Design the box of a sealed six-cell lead-acid starter battery, 200,000 a year. Datum: centre of the underside.

- Tray: 175 x 87 mm at most.
- Contents: six plate stacks in a row along the length, 28 mm apart. Each stack is springy and must be held at 24.2 mm thick at a height of 6.3 mm and 26.0 mm at 108.3 mm. Plates are 74 mm wide; their mats are 79 mm and may turn at the edges.
- Between neighbours a lead joint, 8 mm across, passes at a height of 126.5 mm, 20 mm off the centreline on alternate sides. It must seal.
- Lid: PP, welded on at 133.5 mm, with ribs over the cell divisions. Its skirt is 173 x 85 mm inside and reaches down to 133 mm.
- Gas pressure up to 39 kPa; sulfuric acid; vibration.
- We have no punch that works inside the cells. Deep moulded walls need half a degree of draft.

The stacks ask for a room that widens by 1.8 mm over 102 mm, which is half a degree a side, so the cores get the draft they need and the squeeze stays even. PP stands the acid and welds to the lid, and injection moulding forms all six cells at once.

Partitions are 1.6 mm at the top, because stacks push on both sides, and the draft brings them to 3.9 at the floor. The end walls carry the push alone, so they are 4 mm, hollowed to 3.3 at the foot between two ribs. The long walls are 3.2 and the floor 2.5.

The 8 mm holes are drilled at 30 degrees, which takes the drill over the next partition with about 2 mm to spare. They stay closed all round, so that the lead can pack them tight.

Inside the skirt stands a weld rim of 171 x 83 mm. That leaves a 1 mm trap, and the 0.6 mm flash lies in it.

The part in build123d (millimetres):

```python
"""Case, as welded: the stock lies as flash on both sides of each seam.

The mould makes moulded_case(), whose rim and partitions stand at 135.5 mm.
"""

from math import radians, tan
from build123d import *

LENGTH = 175
WIDTH = 87
SHOULDER_Z = 132.5  # still clear of the lid's skirt when the weld has closed
CASE_L, CASE_W, CORNER_R, FOOT_R, DRAFT = 174.4, 86.4, 3, 1.5, 0.5
PANEL_W, PANEL_H, PANEL_DEPTH, END_RIB_W, END_RIB_PITCH = 78, 87, 0.7, 4, 68
CELLS, CELL_PITCH, CELL_W, CELL_R, PARTITION, FLOOR = 6, 28, 80, 1.2, 1.6, 2.5
CELL_L = CELL_PITCH - PARTITION
CELL_X = [(i - (CELLS - 1) / 2) * CELL_PITCH for i in range(CELLS)]
SLOPE = tan(radians(DRAFT))
SEAL_Z, MELT = 133.5, 1  # the lid's ribs end here as moulded
FLASH_Z, FLASH_W, FLASH_H, FLASH_TRAP = 133.1, 0.6, 2.8, 1
SKIRT = 1
LUG_Y = 20
WELD_Z = 126.5
WELD_D = 8
WELD_SLANT = 30  # the holes are drilled in over the next partition, not punched square
FROM_EDGE = (Align.CENTER, Align.MIN)
SIDE = [(-1) ** i for i in range(CELLS)]  # the row of each cell's positive lugs
WELDS = [(x + CELL_PITCH / 2, -side * LUG_Y) for x, side in zip(CELL_X[:-1], SIDE)]


def wall_at(size, z):
    """Half of an outside size of the case at the height z."""
    return size / 2 - (SHOULDER_Z - z) * SLOPE


def rim(inset):
    """An outline that lies inset from the edge of the lid."""
    return RectangleRounded(LENGTH - 2 * inset, WIDTH - 2 * inset, CORNER_R - inset, mode=Mode.PRIVATE)


def cell_room():
    """One cell; the stack fills it from wall to wall"""
    with BuildPart(mode=Mode.PRIVATE) as cell:
        with BuildSketch(Plane.XY.offset(SEAL_Z)):
            RectangleRounded(CELL_L, CELL_W, CELL_R)
        extrude(amount=FLOOR - SEAL_Z, taper=DRAFT)
        fillet(cell.edges().group_by(Axis.Z)[0], 0.6)
    return cell.part


def moulded_case():
    """The case as it leaves the mould, with stock on rim and partitions for the hot plate."""
    room, weld_rim = cell_room(), rim(SKIRT + FLASH_TRAP)
    with BuildPart() as case:
        with BuildSketch(Plane.XY.offset(SHOULDER_Z)):
            RectangleRounded(CASE_L, CASE_W, CORNER_R)
        extrude(amount=-SHOULDER_Z, taper=DRAFT)
        fillet(case.edges().group_by(Axis.Z)[0], FOOT_R)
        with BuildPart(mode=Mode.SUBTRACT):  # the end walls slope in toward the foot, beside two ribs
            with BuildSketch(Plane.XZ):
                top = wall_at(CASE_L, PANEL_H)
                Polygon((wall_at(CASE_L, 0) - PANEL_DEPTH, 0), (top, 0), (top, PANEL_H), align=None)
                mirror(about=Plane.YZ)
            extrude(amount=PANEL_W / 2, both=True)
            with BuildSketch(Plane.YZ):
                Trapezoid(PANEL_W, PANEL_H, 90 - DRAFT, align=FROM_EDGE)
                with GridLocations(END_RIB_PITCH, 0, 2, 1):
                    Trapezoid(END_RIB_W, PANEL_H, 90 + DRAFT, align=FROM_EDGE, mode=Mode.SUBTRACT)
            extrude(amount=LENGTH, both=True, mode=Mode.INTERSECT)
        with BuildSketch(Plane.XY.offset(SHOULDER_Z)):  # weld rim inside the lid's skirt
            add(weld_rim)
        extrude(amount=SEAL_Z - SHOULDER_Z)
        with GridLocations(CELL_PITCH, 0, CELLS, 1):
            add(room, mode=Mode.SUBTRACT)
        extrude(case.faces().sort_by(Axis.Z)[-1], 2 * MELT)
    return case.part


def pierced_case():
    """With one closed weld hole in each partition"""
    moulding = moulded_case()
    with BuildPart() as case:
        add(moulding)
        with Locations(*[(x, y, WELD_Z) for x, y in WELDS]):
            Cylinder(WELD_D / 2, WELD_D, rotation=(0, 90 + WELD_SLANT, 0), mode=Mode.SUBTRACT)
    return case.part


blank = pierced_case()
outer, inner = rim(SKIRT + FLASH_TRAP - FLASH_W), rim(SKIRT + FLASH_TRAP)
with BuildPart() as case:
    add(blank)
    split(bisect_by=Plane.XY.offset(SEAL_Z), keep=Keep.BOTTOM)
    with BuildSketch(Plane.XY.offset(FLASH_Z)):
        add(outer)
        add(inner, mode=Mode.SUBTRACT)
        with GridLocations(CELL_PITCH, 0, CELLS, 1):
            RectangleRounded(CELL_L, CELL_W, CELL_R)
            RectangleRounded(CELL_L - 2 * FLASH_W, CELL_W - 2 * FLASH_W, CELL_R - FLASH_W, mode=Mode.SUBTRACT)
    extrude(amount=FLASH_H)

result = case.part
```
